- Soft sleeve on a robot's end-stop pin. It takes the first touch when an arm runs past its range, before metal meets metal.
- Pin: 14 mm across, standing 18 mm above its seat, with a 2 mm radius at the root.
- The seat lies in a spot face 21 mm across, up to 2 mm deep.
- In normal running the arm's flank stops at least 4.5 mm from the pin's surface and must not touch the sleeve.
- At some of the places a frame passes 23 mm above the seat.
- In a full-speed crash the pin behind it bends and takes the energy; pin and sleeve are then replaced together.
- Dry indoor air, 5 to 40 °C, some grease.
- Four on each robot, 1,600 a year.

The sleeve only has to soften slow contact, since the pin takes a crash. A plain ring is enough, turned from TPU rod of 95 Shore A. That is hard enough to keep its shape and stands grease. Turning it needs no mould.

It is 20 mm outside, so it drops into the 21 mm spot face with 0.5 mm all round. The wall is just under 3 mm. Of the 4.5 mm between arm and pin, that leaves about 1.5 mm free in normal running.

The bore is 14.1 mm, which leaves a thin gap for glue. A 2 mm chamfer at its lower end clears the radius at the pin's root, so the sleeve sits flat on the seat. It is 18 mm high, flush with the pin's top, and covers all the metal that the arm could strike. The upper outer edge has a 0.8 mm chamfer.

CAD program (CadQuery, mm):

```python
"""Bumper."""

import cadquery as cq

bumper_d = 20
bumper_h = 18
glue_play = 0.1
pin_d = 14
pin_root = 2

bumper_bore = pin_d + glue_play

result = (
    cq.Workplane("XY")
    .circle(bumper_d / 2)
    .circle(bumper_bore / 2)
    .extrude(bumper_h)
    .faces("<Z")
    .edges(cq.selectors.RadiusNthSelector(0))
    .chamfer(pin_root)
    .faces("<Z")
    .edges(cq.selectors.RadiusNthSelector(-1))
    .chamfer(0.3)
    .faces(">Z")
    .edges(cq.selectors.RadiusNthSelector(-1))
    .chamfer(0.8)
)
```
